A gear in a pool robot turns at 67 rpm on a plastic post that is held at one end only, and this piece keeps the gear on and steadies the post's free end. Measured outward from that end, which is 11.5 mm across with a central hole for a 4.2 mm thread-forming screw (head 8 mm), the gear's hub of 17 mm stops 0.3 mm short of it, and a tubular rib of the side plate, 15 mm in bore, begins 3 mm beyond it. A jammed gear pushes the post sideways with about 400 N; it all runs in sandy pool water, with 30,000 pieces needed a year.

Two jobs, so two shapes on one axis: a disc for the gear and a collar for the post. The gear's hub rubs on the disc, so I take acetal, moulded between two plain plates.

The disc is 26 mm across and 2.5 mm thick. It covers the 17 mm hub by more than 4 mm all round, and the 0.3 mm left there lets the gear turn freely when the screw is tight.

The collar is 14 mm outside and stands 4 mm above the disc, so it enters the side plate's rib by 3.5 mm. The gap is about half a millimetre a side: the plate goes on easily, and a post that a jam bends by more than that finds support. The collar's 10 mm bore leaves room for the screw's head.

The part in CadQuery (millimetres):

```python
"""Lock ring."""

from math import radians, tan
import cadquery as cq

DRAFT = 0.6
WALL = 2.5
CLEAR = {2.9: 3.2, 3.5: 3.9, 4.2: 4.6}
LOCK_COLLAR_R = 7


def slope(length, draft=DRAFT):
    return abs(length) * tan(radians(draft))


def make_lock_ring():
    s = slope(4)
    return (
        cq.Workplane("XZ")
        .polyline([
            (CLEAR[4.2] / 2, 0),
            (13, 0),
            (13, 2),
            (12.5, WALL),
            (LOCK_COLLAR_R, WALL),
            (LOCK_COLLAR_R - s, WALL + 4),
            (LOCK_COLLAR_R - 2 + s, WALL + 4),
            (LOCK_COLLAR_R - 2, WALL),
            (CLEAR[4.2] / 2, WALL),
        ])
        .close()
        .revolve(360, (0, 0, 0), (0, 1, 0))
    )


result = make_lock_ring()
```
